Close the top of a theatre cart's cabinet behind its moulded tray. Datum: midway between two M6 threads at x ±180 in the rear rail, seen from above, y toward the rear.

- Rails, 40 wide: centred on y 0 and on x ±233.
- Panel outer faces: x ±255.7, y +22.7. A 5 mm drip strip hangs under your edge, outside them.
- Tray: rear edge at y −206, ending in R116 arcs about (±144, −322). A seal for a 3 mm gap fits between.
- Emergency stop, standard 22 mm type: (−233, −91). The rail has a window for its body, 30.6 in x by 48 in y.
- 12 mm lamp: (−233, −167), over a 20 mm hole through the rail.
- Pressed M5 earth stud: (−100, −67).

Saline gets spilt here and people rest a hand on it, 50 N. We need 60 a year.

The deck is a flat lid that must shed water and hold a few controls, so I cut it by laser from 3.04 mm 6061-T6 sheet and paint it. No bends are needed, because the rails carry it on three sides.

Taken as a 183 mm wide strip over the 426 mm between the side rails, 50 N in the middle gives 5,325 / 282 = 19 MPa and bows it by under 3 mm.

The edge stands at x ±260 and y +27, 4.3 mm outside the panels, which gives the drip strip its seat. The front edge follows the tray 3 mm away, with R119 arcs, so one seal profile fits all along. It runs out in narrow tips beside the tray, which need care in handling.

Holes are 22.3 mm for the stop, 12.2 for the lamp, 5 for the stud and 6.6 for the two screws. The stop sits over a side rail, so a slap on it hardly bends the sheet.

The model, in FreeCAD:

```python
"""Deck. The origin lies 487 in front of the brief's datum, level with the top of the rails; x and y run as in the brief."""

import FreeCAD as App
import Part
from FreeCAD import Vector

CLEAR = {2: 2.4, 2.5: 2.9, 3: 3.4, 4: 4.5, 5: 5.5, 6: 6.6, 8: 9.0}
POST_X = 233
POST_Y = (-40, 487)
TRAY = dict(y=50, half=(204, 175), r=60, flank=56)
SHEET_T = 3.04
RAIL_SCREW_X = (-180, 180)
PANEL_STUD = dict(m=5, deck=(-100, 420))
DECK_GAP = 3
STOP_AT, LAMP_AT = (-POST_X, 396), (-POST_X, 320)


def upright_edges(plate):
    return [e for e in plate.Edges if abs(e.CenterOfMass.z - SHEET_T / 2) < 0.01]


def disc(d, *centres):
    return [Part.makeCylinder(d / 2, SHEET_T, Vector(x, y, 0)) for x, y in centres]


HOOD_SIDE = TRAY["half"][0] + TRAY["flank"]
HOOD_BACK = TRAY["y"] + TRAY["half"][1] + TRAY["flank"]
DECK_FRONT = 205


def hood_plan(grown):
    side, back = HOOD_SIDE + grown, HOOD_BACK + grown
    plate = Part.makeBox(2 * side, 2 * back, SHEET_T, Vector(-side, -back, 0))
    return plate.makeFillet(TRAY["r"] + TRAY["flank"] + grown, upright_edges(plate))


def deck_plan(front):
    """It overhangs the side panels as far as the tray (the "hood" in these names) does."""
    rear = POST_Y[1] + HOOD_SIDE - POST_X
    plate = Part.makeBox(2 * HOOD_SIDE, rear - front, SHEET_T, Vector(-HOOD_SIDE, front, 0))
    rear_corners = [e for e in upright_edges(plate) if abs(e.CenterOfMass.y - rear) < 0.01]
    return plate.makeFillet(4, rear_corners)


deck = deck_plan(DECK_FRONT)
deck = deck.cut(hood_plan(DECK_GAP))

holes = disc(CLEAR[6], *[(x, POST_Y[1]) for x in RAIL_SCREW_X])
holes += disc(22.3, STOP_AT)  # IEC 60947-5-1, 22 mm
holes += disc(12.2, LAMP_AT)
holes += disc(PANEL_STUD["m"], PANEL_STUD["deck"])
for hole in holes:
    deck = deck.cut(hole)

result = deck
Part.show(result)
```
